The middle stage of a three-part telescopic boom slides 690 mm out of an outer tube with a 55 × 95 mm bore, and a 40 × 60 mm inner tube slides 690 mm out of it in turn. Plastic pads guide each stage in the corners, and wire ropes need 7.5 mm above and below between the tubes. At the front, a rope sheave's holder sits on top, with M5 screws 7 and 19 mm from the end and 11 mm right of centre; another sits inside on the floor at the rear, its screws at the same distances from that end but 3 mm left of centre. A block with the drive nut fills the tail, its middle 39.5 mm from the end. Bending reaches about 320 N m at the outer tube's mouth. Spray gets in. 60 a year.

Rope gaps and neighbours leave room for a 50 × 80 mm tube with 2.5 mm walls, which keeps 7.5 mm above and below on both sides. Its section modulus is 13.8 cm³, so 320 N m makes 23 MPa.

With so little stress, weight decides. In 6061-T6 the tube weighs 2.3 kg; in steel it would be nearly 7 kg, hung far out on the boom. It is extruded stock, sawn, drilled and tapped, then hard anodised because the pads run on it.

At 1,368 mm long, it still has about 570 mm between its guide pads when fully out. The inner tube's pads are screwed in from outside, 43 mm behind the front end. Two 10 mm holes in the top let a driver reach the rear holder's screws. A tapped M5 hole takes a catch screw that holds the inner tube if a rope parts.

CAD program (CadQuery, mm):

```python
"""Middle tube.

x is left, y back and z up, from the tube's centre line; the front end lies at y = -1360 and the rear end at y = 8.
"""

import cadquery as cq

SIDES = (1, -1)
CLEAR = {3: 3.4, 4: 4.5, 5: 5.5, 6: 6.6, 8: 9, 10: 11, 12: 12.5, 16: 16.5, 20: 20.5, 22: 22.5}
MIDDLE = (50, 80)
INNER = (40, 60)
TUBE_WALL = 2.5
MIDDLE_Y, INNER_Y, STAGE = (-1360, 8), (-1477, -75), 690
PAD_L = 30
PAD_SCREW = 8
BLOCK_L = 25
NUT_BLOCK_Y = -44
MOUTH_PADS_Y = MIDDLE_Y[0] + 43
TAIL_PADS_Y = (NUT_BLOCK_Y + BLOCK_L / 2, INNER_Y[1] - PAD_L / 2 - 1)
CATCH_SCREW = (5, TAIL_PADS_Y[1] - STAGE - PAD_L / 2 - 6)  # it holds the inner tube if a rope parts
ROPE_X = -8
HOLDER_SCREWS = [(-11, y) for y in (7, 19)]

TOP = cq.Workplane("XY", origin=(0, 0, MIDDLE[1] / 2))
FLOOR = cq.Workplane("XY", origin=(0, 0, TUBE_WALL - MIDDLE[1] / 2))


def pad_screws(size, y):
    """The pads' screws, seen from above."""
    return [(sx * (size[0] / 2 - PAD_SCREW), y) for sx in SIDES]


front_screws = [(x, MIDDLE_Y[0] + y) for x, y in HOLDER_SCREWS]
rear_screws = [(ROPE_X - x, MIDDLE_Y[1] - y) for x, y in HOLDER_SCREWS]

result = (
    cq.Workplane("XZ", origin=(0, MIDDLE_Y[1], 0))
    .rect(*MIDDLE)
    .extrude(MIDDLE_Y[1] - MIDDLE_Y[0])
    .edges("|Y")
    .fillet(TUBE_WALL)
    .copyWorkplane(cq.Workplane("XZ", origin=(0, MIDDLE_Y[1], 0)))
    .rect(MIDDLE[0] - 2 * TUBE_WALL, MIDDLE[1] - 2 * TUBE_WALL)
    .cutBlind(MIDDLE_Y[1] - MIDDLE_Y[0])
    .copyWorkplane(TOP)
    .pushPoints(pad_screws(INNER, MOUTH_PADS_Y) + pad_screws(MIDDLE, TAIL_PADS_Y[0]))
    .hole(CLEAR[5], MIDDLE[1])
    .copyWorkplane(TOP)
    .pushPoints(front_screws)
    .hole(CLEAR[5], TUBE_WALL)
    .copyWorkplane(FLOOR)
    .pushPoints(rear_screws)
    .hole(CLEAR[5], TUBE_WALL)
    .copyWorkplane(TOP)
    .pushPoints(rear_screws)
    .hole(10, TUBE_WALL)  # for the driver
    .copyWorkplane(TOP)
    .pushPoints([CATCH_SCREW])
    .hole(5, TUBE_WALL)
)
```
